We need the roof panel of a fire robot's watertight steel hull. Measure from a point on the centre line, y forward.

- Side walls: 438.6 mm apart. The end plates' top edges lie at y −485 and 405. All are welded to the panel.
- Battery modules, 364 × 190 mm in plan, lift out with their middle at y 278.
- The gasketed lid over them covers x ±210, y 132 to 403. It needs a 25 mm seat all round and has ten M8 screws, 12.5 mm in from its edge.
- The water riser's foot covers x ±100, y −3 to 127, with M10 screws at x ±83, y 20 and 104. The jet pushes it with 2.24 kN, 313 mm above the panel.
- Ten M20 × 1.5 cable sockets, with 25 mm plug rings, go beside the riser: six left, four right.

Screws must not need nuts inside. 200 a year.

The panel has to be a frame, a threaded base and a weldable part at once, so it is one flat S235 plate, laser cut, then drilled and tapped in a jig.

The jet's moment is 2.24 kN × 313 mm = 700 N m. Over screw rows 84 mm apart, that pulls about 4.2 kN on each M10 screw. At 12.7 mm the plate gives 8 turns of thread; half that thickness would give 4.

The battery opening is 370 × 221 mm with 8 mm corners. It leaves 3 mm at each end of a module and exactly the 25 mm seat the lid needs.

The sockets stand in rows at x ±164 and ±196, 38 mm apart along the hull. That clears the riser's foot and leaves 7 mm between neighbouring plug rings for turning them.

CAD program (build123d, mm):

```python
"""Hull top."""

from build123d import *

SIDES = (-1, 1)
DOWN = (Align.CENTER, Align.CENTER, Align.MAX)
CUT = Mode.SUBTRACT
THICK_PLATE = 12.7


def corners(half_x, half_y, x=0, y=0):
    return [(x + i * half_x, y + j * half_y) for i, j in ((-1, -1), (1, -1), (1, 1), (-1, 1))]


HULL_HALF = 232
HULL_TAIL = -580
HULL_NOSE = 500
HULL_INSIDE = HULL_HALF - THICK_PLATE
END_LEG = 95  # the bent end plates reach this far along floor and top
HATCH_HALF, HATCHES, LID_LAP = 185, {"rear": (-448, -33), "front": (157, 378)}, 25
LID_SCREWS_ALONG = {"rear": 5, "front": 3}
BULKHEAD_THREAD = 20
BULKHEAD_XS = (164, 196)
BULKHEAD_YS = (28, 66, 104)
BULKHEADS = {name: (s * BULKHEAD_XS[row], BULKHEAD_YS[k]) for name, (s, row, k) in {
    "mast": (-1, 0, 0), "head": (-1, 1, 0), "left antenna": (-1, 0, 1), "left tail lamp": (-1, 1, 1), "monitor": (-1, 0, 2), "monitor video": (-1, 1, 2),
    "stop": (1, 0, 0), "pressure": (1, 0, 1), "right antenna": (1, 1, 1), "right tail lamp": (1, 1, 2)}.items()}
RISER_SCREWS = corners(83, 42)
SLEW_Y = 62


def outline(*points, plane=Plane.XY):
    """Face from (u, v) or (u, v, corner radius), looking along the plane's normal."""
    area = sum(a[0] * b[1] - b[0] * a[1] for a, b in zip(points, points[1:] + points[:1]))
    face = Face(Wire.make_polygon([p[:2] for p in (points if area > 0 else points[::-1])]))
    for p in points:
        if len(p) > 2 and p[2]:
            face = face.fillet_2d(p[2], [face.vertices().sort_by_distance((*p[:2], 0))[0]])
    return face.moved(plane.location)


def bore(d, depth):
    Cylinder(d / 2, depth, align=DOWN, mode=CUT)


def on(plane, points):
    """Locations on a plane, for holes that go in against its normal."""
    return Locations(*[plane.location * Pos(*p) for p in points])


def top(z):
    return Plane.XY.offset(z)


def holes(plane, points, d, depth):
    with on(plane, points):
        bore(d, depth)


def block(x0, x1, y0, y1, z0, z1, radius=0, mode=Mode.ADD):
    extrude(outline(*[(*p, radius) for p in ((x0, y0), (x1, y0), (x1, y1), (x0, y1))], plane=top(z0)), z1 - z0, mode=mode)


def lid_screws(which):
    y0, y1 = HATCHES[which][0] - LID_LAP / 2, HATCHES[which][1] + LID_LAP / 2
    n, x = LID_SCREWS_ALONG[which], HATCH_HALF + LID_LAP / 2
    return [(s * x, y0 + (y1 - y0) * k / (n - 1)) for s in SIDES for k in range(n)] + [(s * x / 2.5, y) for s in SIDES for y in (y0, y1)]


def shifted(points, u, v):
    return [(p[0] + u, p[1] + v) for p in points]


def hatch(which, lap, thickness, radius, mode=Mode.ADD):
    """The outline of a hatch, widened all round by lap."""
    y0, y1 = HATCHES[which]
    block(-HATCH_HALF - lap, HATCH_HALF + lap, y0 - lap, y1 + lap, 0, thickness, radius, mode)


with BuildPart() as frame:
    block(-HULL_INSIDE, HULL_INSIDE, HULL_TAIL + END_LEG, HULL_NOSE - END_LEG, 0, THICK_PLATE)
    hatch("front", 0, THICK_PLATE, 8, CUT)
    holes(top(THICK_PLATE), lid_screws("front"), 8, THICK_PLATE)
    holes(top(THICK_PLATE), BULKHEADS.values(), BULKHEAD_THREAD, THICK_PLATE)
    holes(top(THICK_PLATE), shifted(RISER_SCREWS, 0, SLEW_Y), 10, THICK_PLATE)

result = frame.part
```
